Where one column section slides out of the next, the gap between them has to be closed against fingers and dirt. The outer tube is 140 x 90 mm with 5 mm walls; the inner one, 120 x 70 mm, slides through it on guide pads that come within 14 mm of the outer tube's end. Each 140 mm-apart side wall of the outer tube has two M3 threads, 6 mm below the end and 25 mm either side of centre, whose screws reach 3 mm inside. A block on the inner tube, with a sheet bracket on its left side, comes down to 13.7 mm above the outer tube's end, and to 10.7 mm at its stop. The piece carries no load beyond a knock; 50 are needed each year.

Fifty a year of a thin frame with a step all round don't pay for a mould, so it is sintered from PA12 powder. Nylon also does no harm if the sliding tube touches it.

A 7 mm thick frame covers the outer tube's end, 140 x 90 mm, with its top edges broken by 1.5 mm. Under a bracket that comes as low as the brief has it, that leaves 6.7 mm, and 3.7 mm at the stop. They don't touch, but a finger between them is crushed: it needs 25 mm (ISO 13854). A thinner frame is no cure, as the bare tube's end has only 10.7 mm over it. So the column's designer is asked for an inner tube 22 mm longer at the top, which stops the bracket 28.7 mm above the frame, and 25.7 mm at the stop. The bracket's hanging leg is to grow by the same 22 mm: it holds the end of the cable carrier, which has only 16 mm to spare with the column right up. With the short tube the column mustn't run. The opening is 120.8 x 70.8 mm, so 0.4 mm is free on each side of the moving tube: little enough to keep fingers out, and enough not to rub.

A skirt reaches 12 mm into the outer tube and ends 2 mm short of the guide pads. It is 129.7 x 79.7 mm outside, an easy fit in the 130 x 80 mm bore if both come out at their nominal size. Extruded tubes vary from lot to lot, and sintering may add 0.4 mm on this length. So measure each lot of tubes first, and set the skirt 0.3 mm under the bore and the opening 0.8 mm over the moving tube; a skirt that still comes out large is filed until it slides in. Four 3.2 mm holes take the tips of the M3 screws, which pin the rim without any thread in the plastic.

CAD program (build123d, mm):

```python
"""Column rim 3, on the column's axis. z counts from the floor; the outer tube's end lies at z = 1068."""

import math
from build123d import *

BASE_H = 240
PLATE_T = 4
FLOOR_Z = BASE_H + PLATE_T
TUBE_WALL = 5
TUBES = [(180, 130, FLOOR_Z + 12, 1036), (160, 110, 489, 1052), (140, 90, 508, 1068), (120, 70, 527, 1131)]  # width, depth, bottom, top; the last with the 22 more that its designer is asked for
RIM_T, RIM_SKIRT, RIM_PLAY = 7, 12, 0.4
DOWN = (Align.CENTER, Align.CENTER, Align.MAX)
X = Vector(1, 0, 0)
CUT = Mode.SUBTRACT


def corners(points):
    """A closed outline (r, z) in which a third number breaks that corner by so much."""
    out = []
    for before, here, after in zip(points[-1:] + points[:-1], points, points[1:] + points[:1]):
        if len(here) == 2:
            out.append(tuple(here))
            continue
        for other in (before, after):
            far = math.dist(here[:2], other[:2])
            out.append(tuple(a + (b - a) * here[2] / far for a, b in zip(here[:2], other[:2])))
    return out


def section(points):
    """The half section of a round piece, to revolve about Z."""
    return Face(Wire.make_polygon([(r, 0, z) for r, z in corners(points)]))


def facing(origin, normal, x_dir=None):
    """A place whose z is the normal."""
    return Location(Plane(origin=origin, x_dir=x_dir, z_dir=normal) if x_dir else Plane(origin=origin, z_dir=normal))


def sink(places, steps):
    """Cuts one stepped hole (radius, depth) at each place."""
    tool = Solid.revolve(section([(0, 0.2), (steps[0][0], 0.2), *((r, -deep) for r, deep in steps), (0, -steps[-1][1])]), 360, Axis.Z)
    with Locations(*places):
        add(tool, mode=CUT)


def drilled(places, d, deep):
    sink(places, [(d / 2, deep)])


def rim_screws(k, inset=0.0):
    width, depth, _, top = TUBES[k]
    return [facing((side * (width / 2 - inset), y, top - RIM_SKIRT / 2), X * side) for side in (-1, 1) for y in (-25, 25)]


k = 2

width, depth, _, top = TUBES[k]
with BuildPart() as rim:
    with BuildSketch(Plane.XY.offset(top)):
        RectangleRounded(width, depth, 3)
    extrude(amount=RIM_T)
    chamfer(rim.faces().sort_by(Axis.Z)[-1].edges(), 1.5)
    with Locations((0, 0, top)):
        Box(width - 2 * TUBE_WALL - 0.3, depth - 2 * TUBE_WALL - 0.3, RIM_SKIRT, align=DOWN)
        Box(TUBES[k + 1][0] + 2 * RIM_PLAY, TUBES[k + 1][1] + 2 * RIM_PLAY, 3 * RIM_SKIRT, mode=CUT)
    drilled(rim_screws(k, TUBE_WALL + 0.1), 3.2, TUBE_WALL)  # for the tips of the screws that pin it

result = rim.part
```
